Ten times a year we need the post that carries a lamp, a range sensor and a camera on a robot's turntable, outdoors. Taking the turntable's top and its axis as datum, it is held by two M2 screws 7 mm behind the axis and 3 mm either side, on a disc of 32 mm; lamp and sensor mount on a plane 10 mm ahead of the axis, the lamp by one M3 screw at 9 mm height and the sensor by two at 33 mm height, 37 mm apart. The camera's holder is fixed at 41.5 mm by one M3 fastener, 2 mm ahead of the axis, and a knock of 10 N may strike the camera at 61.5 mm.

All the mounting faces lie on three planes, so one strip bent twice does the job: a foot, an upright and a top flange. It is 5052 aluminium, which bends without cracking, 2 mm thick and 19 mm wide, with an inside bend radius of 2 mm.

The foot reaches 12 mm behind the axis, so it bears on the disc beyond its screws. A knock backwards makes 10 N x 61.5 mm = 615 N mm at those screws. With two 2.4 mm holes across it, the strip has a section modulus of 14.2 x 2² / 6 = 9.5 mm³ there, which gives 65 MPa against a yield of about 190 MPa.

The sensor's holes are wider apart than the strip, so the blank has two arms, 45 mm across and 8 mm high. The top flange takes a self-clinching stud, because a loose screw head under it would be hard to hold. The two holes near the bends are drilled after bending, so that they stay round.

CAD program (CadQuery, mm):

```python
"""Neck. The turntable's axis is x = y = 0, its top is at z = 101, and ahead is -x."""

import cadquery as cq

SIDES = (-1, 1)  # left, right
M3 = 3
M3_CLEAR = 3.4
M2_CLEAR = 2.4
SENSOR_HOLES = 37
DISC_TOP = 101
FOOT_SCREWS = [(7, -3), (7, 3)]
NECK_W, NECK_T, NECK_FRONT, NECK_TOP = 19, 2, -10, 142.5
FOOT_END, FLANGE_END = 12, 4
ARM_SPAN, ARM_H = 45, 8  # the arms that take the sensor's two screws, at BAR_Z
CORNER_R = 1.5
BAR_Z = 134
STIRRUP_X = -2
LAMP_Z = 110

t = NECK_T

# a strip bent at an inside radius of one thickness
neck = (
    cq.Workplane("XZ")
    .polyline([
        (FOOT_END, DISC_TOP),
        (NECK_FRONT, DISC_TOP),
        (NECK_FRONT, NECK_TOP),
        (FLANGE_END, NECK_TOP),
        (FLANGE_END, NECK_TOP - t),
        (NECK_FRONT + t, NECK_TOP - t),
        (NECK_FRONT + t, DISC_TOP + t),
        (FOOT_END, DISC_TOP + t),
    ])
    .close()
    .extrude(NECK_W / 2, both=True)
)
neck = neck.faces("+X").faces("<X").edges("|Y").fillet(t)
neck = neck.faces("<X").edges("|Y").fillet(2 * t)
neck = neck.edges("|Z").filter(lambda e: e.Center().x > 0).fillet(CORNER_R)

arms = (
    cq.Workplane("YZ", origin=(NECK_FRONT, 0, BAR_Z))
    .rect(ARM_SPAN, ARM_H)
    .extrude(t)
    .edges("|X")
    .fillet(CORNER_R)
)
front_holes = (
    cq.Workplane("YZ", origin=(NECK_FRONT, 0, 0))
    .pushPoints([(0, LAMP_Z)] + [(s * SENSOR_HOLES / 2, BAR_Z) for s in SIDES])
    .circle(M3_CLEAR / 2)
    .extrude(t)
)
foot_holes = (
    cq.Workplane("XY", origin=(0, 0, DISC_TOP))
    .pushPoints(FOOT_SCREWS)
    .circle(M2_CLEAR / 2)
    .extrude(t)
)
stud_hole = (  # for a self-clinching stud
    cq.Workplane("XY", origin=(STIRRUP_X, 0, NECK_TOP))
    .circle(M3 / 2)
    .extrude(-t)
)

result = neck.union(arms).cut(front_holes).cut(foot_holes).cut(stud_hole)
```
